- Splits oxygen and acetylene to the three hoses of a cutting torch.
- Datum: middle of the cutting-oxygen cock; u toward the carriage's grip, y across, v up.
- Cock plug: 10 diameter, along y, 56 between its stops. Takes oxygen at y 12, gives it at y 0 to a 7.5 seat, 65° above u. Behind the seat, an M10 × 1 nipple with its face 31 from the axis.
- Two more torch nipples, parallel to that one: 7.9 shanks; nuts 16.1 over corners.
- Supply nipples: 9.9 shanks, 110° above u, oxygen at y 12; nuts 21.9 over corners.
- Two needle valves, M10 × 1, closing 3 mm holes; 21 mm knobs, reached from the grip's side.
- Mounting plate at v −19.2, screws M4 at y ±8.
- Oxygen 7 bar, acetylene 0.5 bar; they must never meet.
- 400 yearly.

I mill the block from C360 brass. It drills cleanly, takes brazed nipples, and has too little copper to react with acetylene.

The supplies enter at y ±12, so their 21.9 nuts clear each other by 2. Each needle valve lies at v 14 and is splayed 25°. One straight 3 mm drilling along its axis then joins supply and outlet, and no way needs a plug. The splay also spreads the knobs. It puts the outer outlets at y ±17.4, where the 16.1 nuts still clear the middle one.

The oxygen supply runs on into the cock's bore. The acetylene drilling stops 13 from the cock's axis, which leaves nearly 7 mm of brass. The block is 56 wide at the cock, and a 28 wide pedestal stands on the plate.

CAD program (build123d, mm):

```python
"""Distributor."""

import math
from collections import namedtuple
from build123d import *

SPINE_V = 56
COCK_AT, COCK_D, PEDESTAL_HALF, BLOCK_HALF = (148, 80), 10, 14, 28
BASE_T = 4.76
BLOCK_SCREW_Y = 8
INLET_ANGLE, INLET_FACE, INLET_Y = 110, 27, 12
OUTLET_ANGLE, OUTLET_FACE = 65, 31
NEEDLE_V = 14
NEEDLE_SPLAY = 25
NEEDLE_FACE = 10
NEEDLE_SEAT = 15
SPIGOT = 5.5
COCK_SEAT_D = 7.5
COCK_NIPPLE_THREAD = (10, 1)
X, Y, Z = Vector(1, 0, 0), Vector(0, 1, 0), Vector(0, 0, 1)
COARSE = {2: 0.4, 3: 0.5, 4: 0.7, 5: 0.8, 6: 1, 8: 1.25, 10: 1.5, 12: 1.75}


def polar(r, angle, about=(0, 0)):
    return about[0] + r * math.cos(math.radians(angle)), about[1] + r * math.sin(math.radians(angle))


def radial(angle):
    return Vector(*polar(1, angle), 0)


def side_way(angle):
    """The direction at this angle from X in the XZ plane."""
    x, z = polar(1, angle)
    return Vector(x, 0, z)


def at(origin, axis=Z, x=None):
    """A place whose Z is the axis."""
    return Plane(origin, x_dir=x or (Y if abs(Vector(axis).X) > 0.99 else (X - axis * axis.X)), z_dir=axis).location


def outline(points, plane=Plane.XY):
    """A closed outline through points (x, y), or (x, y, radius) at a rounded corner."""
    corners = []
    for before, point, after in zip(points[-1:] + points[:-1], points, points[1:] + points[:1]):
        here = Vector(*point[:2])
        back, on = (Vector(*before[:2]) - here).normalized(), (Vector(*after[:2]) - here).normalized()
        if len(point) < 3 or not point[2]:
            corners.append([here])
            continue
        half = math.radians(back.get_angle(on)) / 2
        reach, rise = point[2] / math.tan(half), point[2] / math.sin(half) - point[2]
        corners.append([here + back * reach, here + (back + on).normalized() * rise, here + on * reach])
    edges = []
    for corner, following in zip(corners, corners[1:] + corners[:1]):
        if len(corner) == 3:
            edges.append(Edge.make_three_point_arc(*corner))
        if (following[0] - corner[-1]).length > 1e-6:
            edges.append(Edge.make_line(corner[-1], following[0]))
    return plane * Face(Wire(edges))


def side(y=0):
    """The plane of a side view, at this y."""
    return Plane.XZ.offset(-y)


def half_section(points):
    return outline(points, Plane.XZ)


Bore = namedtuple("Bore", "kind at along d depth pitch sink", defaults=(None, 0))


def thread_pitch(hole):
    return hole.pitch or COARSE[hole.d]


def pilot(hole):
    """Diameter and depth of the drill that goes first."""
    if hole.kind == "tap":
        return round(hole.d - thread_pitch(hole) + 0.01, 1), hole.depth + 2.2 * thread_pitch(hole)
    return (round(hole.d - (0.2 if hole.d < 13 else 0.5), 1), hole.depth + 0.6) if hole.kind == "ream" else (hole.d, hole.depth)


def flat_bottomed(hole):
    return hole.kind in ("flat", "bore") or hole.kind == "tap" and hole.d > 14


def holes(bores):
    """Cuts these holes from the part that is being built."""
    for hole in bores:
        d, depth = pilot(hole)
        point = 0 if flat_bottomed(hole) else d / 2 / math.tan(math.radians(59))
        sink = hole.sink or (hole.d + 0.8) * (hole.kind in ("ream", "bore"))
        mouth = [(sink / 2, 0), (hole.d / 2, (sink - hole.d) / 2)] if sink > hole.d else [(hole.d / 2, 0)]
        floor = [(d / 2, hole.depth), (d / 2, depth)] if depth > hole.depth else []
        with Locations(at(hole.at, Vector(hole.along).normalized())):
            add(Solid.revolve(half_section([(0, 0), *mouth, (hole.d / 2, hole.depth), *floor, (0, depth + point)]), 360, Axis.Z), mode=Mode.SUBTRACT)


def beyond(origin, way, size=400):
    """All that lies past a machined face."""
    return Solid.make_box(size, size, size, Plane(origin, z_dir=way)).moved(Pos(-(Plane(origin, z_dir=way).x_dir + Plane(origin, z_dir=way).y_dir) * size / 2))


INLET_WAY, OUTLET_WAY = side_way(INLET_ANGLE), side_way(OUTLET_ANGLE)
FOOT_V = SPINE_V + BASE_T - COCK_AT[1]
NEEDLE_SPAN = (OUTLET_WAY.X / OUTLET_WAY.Z - INLET_WAY.X / INLET_WAY.Z) * NEEDLE_V
OUTLET_Y = INLET_Y + NEEDLE_SPAN * math.tan(math.radians(NEEDLE_SPLAY))


def needle_axis(way):
    """Where the near (fuel, -1) or far (oxygen, 1) needle crosses its outlet, and its direction."""
    return OUTLET_WAY * NEEDLE_V / OUTLET_WAY.Z + Y * way * OUTLET_Y, radial(way * NEEDLE_SPLAY)


def face_point(way, distance, x):
    """The point of a nipple face at this x."""
    return x, (distance - way.X * x) / way.Z


RIDGE_X = (OUTLET_FACE * INLET_WAY.Z - INLET_FACE * OUTLET_WAY.Z) / (OUTLET_WAY.X * INLET_WAY.Z - INLET_WAY.X * OUTLET_WAY.Z)
BLOCK_HEAD = [(20, 6, 4), (*face_point(OUTLET_WAY, OUTLET_FACE, 20), 1.5), (*face_point(INLET_WAY, INLET_FACE, RIDGE_X), 1), (*face_point(INLET_WAY, INLET_FACE, -17), 2)]
VALVE_BLOCK = [(-7, -10, 9), (5, -10, 9), *BLOCK_HEAD]
PEDESTAL = [(-11, FOOT_V), (11, FOOT_V), (11, -3.6, 10), *BLOCK_HEAD, (-11, 2.6, 10)]
DISTRIBUTOR_HOLES = dict(cock=[Bore("ream", (0, -BLOCK_HALF, 0), Y, COCK_D, 2 * BLOCK_HALF + 1)],
                         mouth=[Bore("drill", (0, BLOCK_HALF, 0), -Y, COCK_D, 0.5, sink=COCK_D + 0.8)],
                         foot=[Bore("tap", (0, y, FOOT_V), Z, 4, 9) for y in (-BLOCK_SCREW_Y, BLOCK_SCREW_Y)],
                         gas=[Bore("ream", OUTLET_WAY * OUTLET_FACE, -OUTLET_WAY, COCK_SEAT_D, OUTLET_FACE - 3, sink=COCK_SEAT_D),
                              Bore("tap", OUTLET_WAY * OUTLET_FACE, -OUTLET_WAY, COCK_NIPPLE_THREAD[0], 10.5, COCK_NIPPLE_THREAD[1]),
                              *[Bore("drill", OUTLET_WAY * OUTLET_FACE + Y * y, -OUTLET_WAY, d, depth) for y in (-OUTLET_Y, OUTLET_Y) for d, depth in ((8, SPIGOT), (3, 13))]])
for way in (-1, 1):
    cross, axis = needle_axis(way)
    DISTRIBUTOR_HOLES["gas"] += [Bore("drill", INLET_WAY * INLET_FACE + Y * way * INLET_Y, -INLET_WAY, d, depth) for d, depth in ((10, SPIGOT), (4, INLET_FACE - (3 if way > 0 else 13)))]
    DISTRIBUTOR_HOLES["gas"] += [Bore("drill", cross + axis * NEEDLE_FACE, -axis, 9, NEEDLE_SEAT), Bore("tap", cross + axis * NEEDLE_FACE, -axis, 10, 8.5, 1),
                                 Bore("drill", cross + axis * NEEDLE_FACE, -axis, 3, NEEDLE_FACE + 13)]

with BuildPart() as block:
    extrude(outline(VALVE_BLOCK, side()), BLOCK_HALF, both=True)
    extrude(outline(PEDESTAL, side()), PEDESTAL_HALF, both=True)
    add([beyond(cross + axis * NEEDLE_FACE, axis) for cross, axis in map(needle_axis, (-1, 1))], mode=Mode.SUBTRACT)
    for group in DISTRIBUTOR_HOLES.values():
        holes(group)

result = block.part
```
